Two places in a robot hand's thumb drive need a short fixed pin that stands out from an aluminium part on one side only. One pin must serve both.

1. Actuator mount: the actuator's rear eye is 3 mm thick, bore Ø2.55, and needs 0.05 mm of play on each side. It swings by 2° and pushes with up to 150 N. The mount behind it has a Ø2.5 reamed bore, over 8 mm deep.
2. Spring anchor: a loop of 0.7 mm wire, centred 4 mm from the face of a 9 mm plate, pulls with up to 15 N. The bore is Ø2.5 as well.

Neither eye nor loop may slip off. 2,000 a year, indoor use.

The actuator's eye sets the strength. Its 150 N acts 1.55 mm from the mount's face, which bends a 2.5 mm pin with 233 N mm, or about 150 MPa. Hardened 420 stainless takes that easily, and its ground surface suits the swinging eye.

The shank is 2.51 mm, a light press in the reamed bores, and retaining compound secures it. It still runs free in the 2.55 mm eye.

I make it 8 mm long under the head. At the actuator, 3.1 mm goes to the eye and its play, and 4.9 mm sits in the mount. At the spring, 4.5 mm stands free, so the loop lies just under the head, and 3.5 mm holds in the plate.

The head, 3.8 mm across and 0.6 mm thick, keeps eye and loop on. The other end tapers slightly to start in the bore.

CAD program (build123d, mm):

```python
"""Eye pin."""

import math
from build123d import *

PIVOT_D = 2.5
PRESS = 0.01
HEAD_D = 3.8
HEAD_H = 0.6


def upward(edges):
    face = Face(Wire(edges))
    return face if face.normal_at().Z > 0 else -face


def outline(*corners):
    """A polygon through corners (x, y) or (x, y, radius)."""
    points, ends, edges = [Vector(*c[:2]) for c in corners], [], []
    for k, corner in enumerate(corners):
        p = points[k]
        if len(corner) < 3 or not corner[2]:
            ends.append((p, None, p))
            continue
        a, b = (points[k - 1] - p).normalized(), (points[(k + 1) % len(points)] - p).normalized()
        half = math.acos(a.dot(b)) / 2
        run = corner[2] / math.tan(half)
        ends.append((p + a * run, p + (a + b).normalized() * corner[2] * (1 / math.sin(half) - 1), p + b * run))
    for (start, middle, end), following in zip(ends, ends[1:] + ends[:1]):
        if middle is not None:
            edges.append(Edge.make_three_point_arc(start, middle, end))
        if (following[0] - end).length > 1e-6:
            edges.append(Edge.make_line(end, following[0]))
    return upward(edges)


def headed_pin(d, length):
    """The head bears on z = 0."""
    with BuildPart() as pin:
        revolve(Plane.XZ * outline((0, -length), (d / 2 - 0.15, -length), (d / 2, 0.4 - length), (d / 2, 0), (HEAD_D / 2, 0), (HEAD_D / 2, HEAD_H), (0, HEAD_H)), Axis.Z)
    return pin.part


EYE_PIN = (PIVOT_D + PRESS, 8)

result = headed_pin(*EYE_PIN)
```
